- Pushes oil in a foot pump, 21 mm up and down, in a 12 mm steel bore.
- Datum: its lower tip.
- Sealed by an O-ring of 8.5 × 2 mm, centred 6 mm up.
- A loose spring cap, bored 12.1 mm, hangs under a shoulder at 52 mm and pushes up with about 200 N.
- The pedal drives it through an 8 mm cross pin at 70 mm. The pedal's cheeks are 16.1 mm apart, and a plate between them leaves room to about 80 mm.
- Load: 14.3 MPa of oil, 18 at worst. If someone stands on the pedal at the end of the stroke, the pin brings 6.5 kN, which goes into the cap.
- The part above the bore is open to grit and splashes. 3,000 a year.

Grit on an uncovered plunger is the main threat, since it scores the surface and then the seal. So the running length is C45, induction-hardened to 52 HRC and ground to 11.95 mm. With no cover, it still has to be wiped now and then.

Oil at 18 MPa presses with 2.0 kN. Even at the seal groove's 8.7 mm root that is only 34 MPa.

From 52 mm up, the plunger widens to a 15.5 mm head, which fits between the pedal's cheeks. Its shoulder rests on the cap over 74 mm², so 6.5 kN gives 88 MPa.

The pin hole is 8.1 mm and the head ends 8 mm above its centre, leaving 4 mm of steel over the pin. A 0.8 mm chamfer at the tip eases it into the bore.

It is turned from bar, cross-drilled in a jig, hardened, then ground.

The part in OpenSCAD (millimetres):

```openscad
// Plunger.

$fn = 96;

PLUNGER_D = 11.95;
PLUNGER_L = 52;
PLUNGER_HEAD_D = 15.5;
PLUNGER_NECK = 18;
PLUNGER_TOP = 8;
PLUNGER_GROOVE_D = 8.7;
PLUNGER_GROOVE_W = 2.65;
PLUNGER_GROOVE_Z = 6;
PIN_HOLE = 8.1;
CHAMFER = 0.8;

eps = 0.01;

module groove() {
    translate([0, 0, PLUNGER_GROOVE_Z])
        difference() {
            cylinder(d = PLUNGER_HEAD_D, h = PLUNGER_GROOVE_W, center = true);
            cylinder(d = PLUNGER_GROOVE_D, h = PLUNGER_GROOVE_W + 2 * eps, center = true);
        }
}

module plunger_eye() {
    translate([0, 0, PLUNGER_L + PLUNGER_NECK])
        rotate([0, 90, 0])
            cylinder(d = PIN_HOLE, h = 2 * PLUNGER_HEAD_D, center = true);
}

module plunger() {
    r = PLUNGER_D / 2;
    head_r = PLUNGER_HEAD_D / 2;
    top = PLUNGER_L + PLUNGER_NECK + PLUNGER_TOP;

    difference() {
        rotate_extrude()
            polygon([
                [0, 0],
                [r - CHAMFER, 0],
                [r, CHAMFER],
                [r, PLUNGER_L],
                [head_r, PLUNGER_L],
                [head_r, top - CHAMFER],
                [head_r - CHAMFER, top],
                [0, top]
            ]);
        groove();
        plunger_eye();
    }
}

plunger();
```
